- Job: once per turn, raise the middle finger of a drumming hand by about 17 degrees and then let it fall.
- Datum: the camshaft's axis. The finger lever's pivot lies 36 mm ahead of it and 21 mm below.
- Follower: a flat steel tail on the lever, 12 mm wide, its upper face 9 mm above the pivot and reaching from 14 to 34 mm behind it. At rest it points 1 degree down toward the rear.
- Shaft: 3.97 mm, with a seat 2.2 mm wide cut to a flat 1.5 mm from the axis. With the seat facing 220 degrees (from the wrist direction, rising), the lobe must point to 28.
- About 50 turns a minute, tail greased. Finger weight loads the lobe with about 0.4 N; a held finger raises that to 5 N on landing, with up to 80 mN m in the shaft.
- 25 a year; in view.

The reach comes straight from the lift. To raise the finger 17 degrees, the tail must tilt 18 below level, and its face is then 21 cos 18° + 36 sin 18° − 9 = 22 mm from the shaft. So the lobe reaches 22 mm. The heel is only 5 mm in radius. The resting tail lies 12.6 mm from the axis, so the finger stays down until the lobe comes round. A 3.5 mm nose slides on the tail, and two flat arcs join nose and heel.

A lobe is a flat outline, so it is laser-cut from 4 mm S235; the bore is reamed to 4 mm. An M2 set screw runs through the heel, 192 degrees round from the lobe. Its tip fills the seat in the shaft and sets both place and phase. The 4 mm thickness leaves 1 mm of steel on each side of that thread.

CAD program (FreeCAD, mm):

```python
"""Middle cam."""

import math
import FreeCAD as App
import Part
from FreeCAD import Vector

SET_THREAD = 2
BORE = 4  # H7
CHAMFER = 0.3
FINGERS = ("Index", "Middle", "Ring", "Little")
CAM_T = 4
CAM_REACH = {"Index": 21, "Middle": 22, "Ring": 25, "Little": 17.5}
CAM_FIRST, CAM_STEP = 3, 25
CAM_ANGLE = {name: CAM_FIRST + k * CAM_STEP for k, name in enumerate(FINGERS)}
HEEL_R, NOSE_R, FLANK_R = 5, 3.5, 60
FLAT_ANGLE = 220  # where the shaft's seat for the set screw faces


def radial_hole(d, z, reach, angle=0):
    """A hole from the Z axis outward."""
    a = math.radians(angle)
    return Part.makeCylinder(d / 2, reach, Vector(0, 0, z), Vector(math.cos(a), math.sin(a), 0))


def cam_outline(name):
    """A lobe along X: the heel and the nose, joined by two tangent arcs."""
    span, heel, nose = CAM_REACH[name] - NOSE_R, FLANK_R - HEEL_R, FLANK_R - NOSE_R
    x = (span**2 + heel**2 - nose**2) / (2 * span)
    centre = Vector(x, -math.sqrt(heel**2 - x**2), 0)
    start, end = (centre + (at - centre).normalize() * FLANK_R for at in (Vector(0, 0, 0), Vector(span, 0, 0)))
    top = centre + Vector(0, FLANK_R, 0)
    low_start, low_top, low_end = (Vector(p.x, -p.y, 0) for p in (start, top, end))
    arcs = [
        Part.Arc(low_start, low_top, low_end),
        Part.Arc(low_end, Vector(CAM_REACH[name], 0, 0), end),
        Part.Arc(end, top, start),
        Part.Arc(start, Vector(-HEEL_R, 0, 0), low_start),
    ]
    return Part.Face(Part.Wire([arc.toShape() for arc in arcs]))


name = "Middle"

part = cam_outline(name).extrude(Vector(0, 0, CAM_T))
part = part.cut(Part.makeCylinder(BORE / 2, CAM_T + 2, Vector(0, 0, -1)))
bore_edges = [e for e in part.Edges if isinstance(e.Curve, Part.Circle) and math.isclose(e.Curve.Radius, BORE / 2)]
part = part.makeChamfer(CHAMFER, bore_edges)
part = part.cut(radial_hole(SET_THREAD, CAM_T / 2, 2 * HEEL_R, FLAT_ANGLE - CAM_ANGLE[name]))

result = part
Part.show(result)
```
